The main fuse, contactor and busbars of a 51.2 V, 150 A rover need an insulating seat on its steel floor. Millimetres: x across and y along the rover, from its middle.

- Floor: M6 weld studs, 20 long, each with a flange 7.5 wide and 0.8 high at its foot, at x ±86, y -60 and 360, with 1.6 washers and 7 high lock nuts.
- M5 threads for: fuse holder, x -50, y -21.5 and 78.5; small fuse, x -70, y 138 and 192; contactor, x -14, y 129 and 201; busbar insulators, x ±60, y 260 and 320; their cover, x ±36, y 290. Screws reach 12 deep and must not touch the floor.
- Room: y -107 to 385, between walls at x ±208.
- Warm, up to 60 °C, with 3 g bumps.
- 40 a year.

A metal plate would hold the threads but bring bare metal close to every live post. Phenolic laminate insulates, stays stiff when warm and takes an M5 thread directly, so no inserts are needed.

Screw length sets the thickness. They reach 12 mm deep, and 12.7 mm of laminate leaves 0.7 mm above the steel floor, with twelve threads tapped right through.

That thickness is too much for the studs: plate, washer and nut would stand 12.7 + 1.6 + 7 = 21.3 mm high on a 20 mm stud. So I mill a 19 mm seat at each one, down to 9.5 mm, and the stack comes to 18.1.

The outline is 200 x 450 mm with 10 mm corners, 14 mm beyond the outer studs across and 15 along. Outline and seats are milled from sheet in one clamping. The holes are then drilled and tapped in a jig. The stud holes are 8 mm wide, to clear the studs' 7.5 mm flanges, so that the plate lies flat on the floor.

The part in CadQuery (millimetres):

```python
"""Power plate."""

import cadquery as cq

SIDES = ENDS = (-1, 1)
STUD_HOLE = 8
POWER_PLATE, POWER_Y, POWER_STUDS = (200, 450, 12.7), 150, [(s * 86, y) for s in SIDES for y in (-60, 360)]
POWER_PLATE_R = 10
NUT_SEAT_D = 19
NUT_SEAT_T = 9.5
FUSE_AT = (-50, 28.5)
FUSE_PITCH = 100
AUX_FUSE_AT = (-70, 165)
AUX_FUSE_PITCH = 54
CONTACTOR_AT = (-14, 165)
CONTACTOR_PITCH = 72
BUSBAR_PITCH = 120
PLUS_Y = 260
MINUS_Y = 320
BAR_COVER_PITCH = 72

FUSE_SCREWS = [(x, y + e * pitch / 2) for (x, y), pitch in ((FUSE_AT, FUSE_PITCH), (AUX_FUSE_AT, AUX_FUSE_PITCH)) for e in ENDS]
CONTACTOR_SCREWS = [(CONTACTOR_AT[0], CONTACTOR_AT[1] + e * CONTACTOR_PITCH / 2) for e in ENDS]
BUSBAR_SCREWS = [(s * BUSBAR_PITCH / 2, y) for s in SIDES for y in (PLUS_Y, MINUS_Y)]
BARS_Y = (PLUS_Y + MINUS_Y) / 2
BAR_COVER_SCREWS = [(s * BAR_COVER_PITCH / 2, BARS_Y) for s in SIDES]
POWER_TAPS = FUSE_SCREWS + CONTACTOR_SCREWS + BUSBAR_SCREWS + BAR_COVER_SCREWS  # nothing live goes into these

result = (
    cq.Workplane("XY", origin=(0, POWER_Y, 0))
    .box(*POWER_PLATE, centered=(True, True, False))
    .edges("|Z")
    .fillet(POWER_PLATE_R)
    .faces(">Z")
    .workplane(origin=(0, 0, POWER_PLATE[2]))
    .pushPoints(POWER_STUDS)
    .cboreHole(STUD_HOLE, NUT_SEAT_D, POWER_PLATE[2] - NUT_SEAT_T)
    .pushPoints(POWER_TAPS)
    .hole(5)
)
```
